To clamp a belt pulley on a motor shaft, a slit taper sleeve must be drawn outward through the pulley with 10.6 kN, by hand tools and at about 33 Nm. The sleeve's outer end is level with the shaft's end and has a 6 mm long M22 x 1 thread; the pulley's steel face, which takes the reaction, lies 4 mm behind that end and is flat from 22.5 to 31.7 mm in diameter. The part that does this is wanted 5,000 times a year, sees workshop air and splashes, and has to be undone and reused when a pulley is changed.

Only 4 mm lie between the pulley's face and the shaft's end, and I keep the nut to that so that it finishes flush. The question is whether so thin a nut holds. About 3.2 mm of thread remain after the chamfers, and 10,600 N over some 160 mm² of sheared thread is 66 MPa, modest even for free-cutting steel.

Hexagon bar of 27 mm across flats suits a common spanner and leaves only boring, threading, bevelling, parting and facing. The corners on the pulley's side are bevelled at 20°, which leaves a round seat from 22.6 to 27 mm. That is 171 mm², pressed with 62 MPa, and it turns without its corners digging in. Zinc plating keeps the thread free for the next change.

The part in OpenSCAD (millimetres):

```openscad
// Clamp nut.

$fn = 96;

NUT_AF = 27;
NUT_T = 4;
SLEEVE_THREAD_D = 22;

eps = 0.01;

thread = SLEEVE_THREAD_D / 2;
flat = NUT_AF / 2;

// A closed outline of (radius, z) points, revolved.
module turned_section() {
    rotate_extrude()
        polygon([
            [thread + 0.5, 0],
            [flat + NUT_T / tan(20), 0],
            [flat, NUT_T],
            [thread + 0.3, NUT_T],
            [thread, NUT_T - 0.3],
            [thread, 0.5]
        ]);
}

module nut() {
    intersection() {
        translate([0, 0, -eps])
            cylinder(r = flat / cos(30), h = NUT_T + 2 * eps, $fn = 6);
        turned_section();
    }
}

nut();
```
